- Job: open-topped housing of a slide that pushes a slender arm out through its front.
- Datum: underside, Z up, arm along −X at y = 0, z = 17.
- Arm tube: 18.15 mm across; its guide bush, 20.5 mm across and 4 long, sits at x = −33 to −29 and must be able to shift 0.3 mm to centre itself before bonding.
- Two rails, 99 × 3 mm, centred at x = 20.8, y = ±8, seat z = 4.5; M1.6 threads every 10 mm, screwed from below.
- Motor bracket: M1.6 at (48, −13) and (56, −13), from below.
- Support beneath: M2.5 at (−6, ±3.5) and (2, ±3.5); 2.5 mm dowels at (8, 0) and (29, 0); lines pass down at (−19, 0), 10 mm wide.
- M3 set screws of the slide, and their driver, go in at x = 14 and 22, z = 17, from +Y.
- Two flat limit switches, 8 × 4 mm, are bonded on at (36.8, 12) and (−3.2, 12), seat z = 3.5.
- Lid on the rim, held by three 2.2 mm tapping screws from outside at z = 27: through the +Y wall at x = −27 and 54, and through the tail at y = 13.
- Load: 0.8 N·m tipping forward.
- Room: 140 × 52 × 35 mm. Indoors; 10 a year.

Sloping curved walls, ribs and a round boss in one shell would take much milling, and ten a year do not repay a mould. It is printed in PA12 powder with 2 mm walls, 31.5 mm high.

Two ribs, 3.4 mm wide, lift the rails to z = 4.5. With the floor they give the rail screws 4.5 mm of material, and a 4 mm gap in each lets leads cross.

The bush seat is 21.1 mm, 0.3 mm clear all round, so the bush can follow the arm before adhesive enters through a 1.5 mm hole above. The boss round it is 24.5 mm, leaving a 1.7 mm wall. In front the bore narrows to 19.2 mm and stops the bush.

Dowel holes are reamed to 2.52 mm, because printed holes would not align the housing. Support screws are countersunk into the floor. Two 3.4 mm holes in the +Y wall pass set screws and driver.

The part in CadQuery (millimetres):

```python
"""Tub."""

import cadquery as cq

SCREW_CSK = 3.1
SCREW_CLEAR = 1.7
M3_CLEAR = 3.4
TUB_H, TUB_WALL, AXIS_Z = 31.5, 2, 17
TUB_FOOT, TUB_RIM = (-33.5, -15.5, 61, 75, 19), (-43, -21, 65.5, 82.5, 23)  # nose, both corners, tail, half width
FLOOR_HOLE = (-19, 10)
NOSE_CLEAR = 19.2
NOSE_BUSH_X = -33
NOSE_BUSH_L = 4
NOSE_SEAT, NOSE_BOSS_D, GLUE_HOLE = 21.1, 24.5, 1.5  # the bush goes in dry, centres itself on the fitted arm tube, and is then bonded through a hole from above
LID_SCREW_X = (-27, 54)
LID_SCREW_Y = 13
LID_SCREW_DOWN = 4.5
BED_Z, RIB_W, RIB_GAP = 4.5, 3.4, 4  # the rails lie on two ribs of the floor, each with a gap for leads
TUB_SCREWS, TUB_SCREW_SEAT = [(x, y) for x in (-6, 2) for y in (-3.5, 3.5)], (2.8, 4.8)  # countersunk M2.5
DOWELS = [(8, 0), (29, 0)]
DOWEL_SLIP = 2.52
RAIL_Y = 8
RAIL_X = 20.8
RAIL_L = 99
RAIL_PITCH = 10
RAIL_SINK = 0.5
RAIL_SCREWS = [(RAIL_X + RAIL_PITCH * (k + 0.5), s * RAIL_Y) for s in (-1, 1) for k in range(-5, 5)]
CARRIAGE_W = 26
FEED_IN = 8
FEED_OUT = 32
NECK_SCREW_XS = (14, 22)
BRACKET_X = 41
BRACKET_Y = -13
BRACKET_SCREWS, BRACKET_CLEAR = [(BRACKET_X + x, BRACKET_Y) for x in (7, 15)], 2
MAGNET_AT = (28.8, 11.45)
SENSOR_SIZE = (8, 4, 1.2)
SENSOR_Z = 3.5
SENSORS = [(MAGNET_AT[0] + travel, 12) for travel in (FEED_IN, -FEED_OUT)]


def pin(d, x0, x1):
    """A round bar on the arm's axis."""
    return cq.Workplane("YZ", origin=(x0, 0, AXIS_Z)).circle(d / 2).extrude(x1 - x0)


def countersunk(depth, clear=SCREW_CLEAR, head=SCREW_CSK, above=0.1):
    """The seat of a countersunk screw below z = 0."""
    points = [(0, above), (head / 2 + above, above), (clear / 2, (clear - head) / 2), (clear / 2, -depth), (0, -depth)]
    return cq.Workplane("XZ").polyline(points).close().revolve(360, (0, 0, 0), (0, 1, 0))


def placed(tool, points, z):
    """Copies of a tool at the points, at that height."""
    return (
        cq.Workplane("XY", origin=(0, 0, z))
        .pushPoints(points)
        .eachpoint(lambda loc: tool.val().moved(loc), useLocalCoordinates=True)
    )


def tub_plan(z, inset=0.0):
    """The tub's outline at that height: straight flanks between two arcs."""
    nose, front, rear, tail, half = [a + (b - a) * z / TUB_H for a, b in zip(TUB_FOOT, TUB_RIM)]
    front, rear, half = front + inset / 10, rear - inset / 3, half - inset
    return (
        cq.Workplane("XY", origin=(0, 0, z))
        .moveTo(front, -half)
        .lineTo(rear, -half)
        .threePointArc((tail - inset, 0), (rear, half))
        .lineTo(front, half)
        .threePointArc((nose + inset, 0), (front, -half))
        .close()
        .val()
    )


def tub_body(z0, z1, inset=0.0):
    return cq.Workplane(obj=cq.Solid.makeLoft([tub_plan(z, inset) for z in (z0, z1)], True))


def lid_screws():
    """Places on the tub's wall, Z pointing outward."""
    shell, z = tub_body(0, TUB_H).val(), TUB_H - LID_SCREW_DOWN
    rays = [
        *[(cq.Vector(x, TUB_RIM[4] + 1, z), cq.Vector(x, 0, z)) for x in LID_SCREW_X],
        (cq.Vector(TUB_RIM[3] + 1, LID_SCREW_Y, z), cq.Vector(0, LID_SCREW_Y, z)),
    ]
    planes = []
    for start, end in rays:
        inside = cq.Edge.makeLine(start, end).intersect(shell)
        hit = min(inside.Vertices(), key=lambda v: (v.Center() - start).Length)
        wall = min(shell.Faces(), key=lambda f: f.distance(hit))
        normal = wall.normalAt(hit.Center())
        planes.append(cq.Plane(hit.Center(), normal.cross(cq.Vector(0, 0, 1)), normal))
    return planes


boss = pin(NOSE_BOSS_D, TUB_RIM[0], NOSE_BUSH_X + NOSE_BUSH_L).intersect(tub_body(0, TUB_H, TUB_WALL / 2))
ribs = (
    cq.Workplane("XY", origin=(0, 0, TUB_WALL))
    .pushPoints([(RAIL_X, s * RAIL_Y) for s in (-1, 1)])
    .rect(RAIL_L, RIB_W)
    .extrude(BED_Z - TUB_WALL)
    .cut(cq.Workplane("XY", origin=(FLOOR_HOLE[0], 0, 0)).box(RIB_GAP, CARRIAGE_W, 4 * BED_Z))
)
sensor_beds = (
    cq.Workplane("XY", origin=(0, 0, TUB_WALL))
    .pushPoints([(x, y - 0.3) for x, y in SENSORS])
    .box(SENSOR_SIZE[0], SENSOR_SIZE[1] + 0.6, SENSOR_Z - TUB_WALL, centered=(True, True, False))
)
tub = (
    tub_body(0, TUB_H)
    .cut(tub_body(TUB_WALL, TUB_H + 1, TUB_WALL))
    .union(boss)
    .union(ribs)
    .union(sensor_beds)
)

for screws, clear in ((RAIL_SCREWS, SCREW_CLEAR), (BRACKET_SCREWS, BRACKET_CLEAR)):
    seat = countersunk(BED_Z, clear, above=RAIL_SINK).rotate((0, 0, 0), (1, 0, 0), 180)
    tub = tub.cut(placed(seat, screws, RAIL_SINK))

tub = tub.cut(pin(NOSE_CLEAR, TUB_RIM[0] - 1, NOSE_BUSH_X))
tub = tub.cut(pin(NOSE_SEAT, NOSE_BUSH_X, NOSE_BUSH_X + NOSE_BUSH_L))
tub = tub.cut(
    cq.Workplane("XY").center(FLOOR_HOLE[0], 0).circle(FLOOR_HOLE[1] / 2).extrude(TUB_WALL + 0.5, both=True)
)
tub = tub.cut(placed(countersunk(TUB_WALL, *TUB_SCREW_SEAT), TUB_SCREWS, TUB_WALL))
tub = tub.cut(cq.Workplane("XY").pushPoints(DOWELS).circle(DOWEL_SLIP / 2).extrude(TUB_WALL + 0.5, both=True))
tub = tub.cut(
    cq.Workplane("XY", origin=(NOSE_BUSH_X + NOSE_BUSH_L / 2, 0, AXIS_Z)).circle(GLUE_HOLE / 2).extrude(NOSE_BOSS_D)
)
# the slide's set screws and their driver pass through the +Y wall
tub = tub.cut(
    cq.Workplane("XZ", origin=(0, CARRIAGE_W / 2, AXIS_Z))
    .pushPoints([(x, 0) for x in NECK_SCREW_XS])
    .circle(M3_CLEAR / 2)
    .extrude(-CARRIAGE_W)
)
for plane in lid_screws():
    tub = tub.cut(cq.Workplane(plane).workplane(offset=-1.5 * TUB_WALL).circle(1.3).extrude(3 * TUB_WALL))

result = tub
```
